This is the beam across the end of a patrol robot. It backs a rubber safety edge and passes each push to two sliding rods. Positions run along the beam from its middle.

- Rods at ±165 mm, with 22 mm end faces and M8 threads 18 mm deep. A spring of 28 mm outside diameter presses on the beam round each rod.
- Safety edge: 660 mm long and 30 mm high, supported over its whole length. A tongue on its back, 19.8 mm wide and 2 mm deep, locates it.
- The edge's 3 mm lead leaves toward the robot at 115 mm, through a grommet for an 8 mm hole in a 5 mm wall.
- The edge's back may lie at most 25 mm ahead of the rods' end faces.
- Load: 1.1 kN against the edge, anywhere, also at its very end.
- Rain, road salt and knocks.
- 200 a year.

The tongue needs a groove along the full 660 mm, and the section never changes. At 200 bars, or 132 m a year, an extrusion die replaces milling that groove into every piece. The bar is 6061-T6, sawn to length, drilled and painted.

The section is 22 mm deep and 30 mm high, as high as the rubber. It is hollow, with 5 mm walls front and back and 4 mm above and below. The groove is 20 mm wide and 2 mm deep.

At each rod a 14 mm hole in the front wall lets the M8 screw's head through, to clamp the back wall on the rod. The rubber then covers the hole. This is also the weakest section: a push at the bar's end acts 165 mm beyond the rod, and 1.1 kN × 165 mm / 1,150 mm³ = 158 MPa, against a yield of about 240. An 8 mm hole takes the lead's grommet.

The model, in FreeCAD:

```python
"""Bumper bar, drawn standing on end: z runs along it from its middle, x from the rods' end faces away from the robot, and y is up on the robot."""

import FreeCAD as App
import Part
from FreeCAD import Vector

EDGE_BREAK = 0.3  # on cut edges that a hand meets, where the piece is too large to tumble
EDGE_LEAD_Y = 115
CLEAR = {2: 2.4, 3: 3.4, 4: 4.5, 5: 5.5, 6: 6.6, 8: 9, 10: 11}
BUMPER_LENGTH = 660
BAR_DEPTH = 22
BAR_HEIGHT = 30
GROOVE_W = 20
GROOVE_DEPTH = 2
ROD_Y = 165
FORE = Vector(1, 0, 0)

half, groove, floor = BAR_HEIGHT / 2, GROOVE_W / 2, BAR_DEPTH - GROOVE_DEPTH
end = BUMPER_LENGTH / 2

points = [(0, -half), (BAR_DEPTH, -half), (BAR_DEPTH, -groove), (floor, -groove), (floor, groove), (BAR_DEPTH, groove),
          (BAR_DEPTH, half), (0, half), (0, -half)]
profile = Part.Face(Part.makePolygon([Vector(x, y, -end) for x, y in points]))
bar = profile.extrude(Vector(0, 0, BUMPER_LENGTH))
bar = bar.makeFillet(2, [e for e in bar.Edges
                         if abs(e.CenterOfMass.z) < 1 and abs(e.CenterOfMass.y) > groove + 1])

cavity = Part.makeBox(10, 22, BUMPER_LENGTH, Vector(5, -11, -end))
cavity = cavity.makeFillet(3, [e for e in cavity.Edges if abs(e.CenterOfMass.z) < 1])
bar = bar.cut(cavity)

bar = bar.makeChamfer(EDGE_BREAK, [e for e in bar.Edges if abs(e.CenterOfMass.z) > end - 0.01])

for z in (-ROD_Y, ROD_Y):
    bar = bar.cut(Part.makeCylinder(CLEAR[8] / 2, BAR_DEPTH + 2, Vector(-1, 0, z), FORE))
    # the screw's head passes the front wall
    bar = bar.cut(Part.makeCylinder(7, 10 + GROOVE_DEPTH, Vector(floor - 10, 0, z), FORE))
# lead of the safety edge
bar = bar.cut(Part.makeCylinder(4, BAR_DEPTH + 2, Vector(-1, 0, -EDGE_LEAD_Y), FORE))

result = bar
Part.show(result)
```
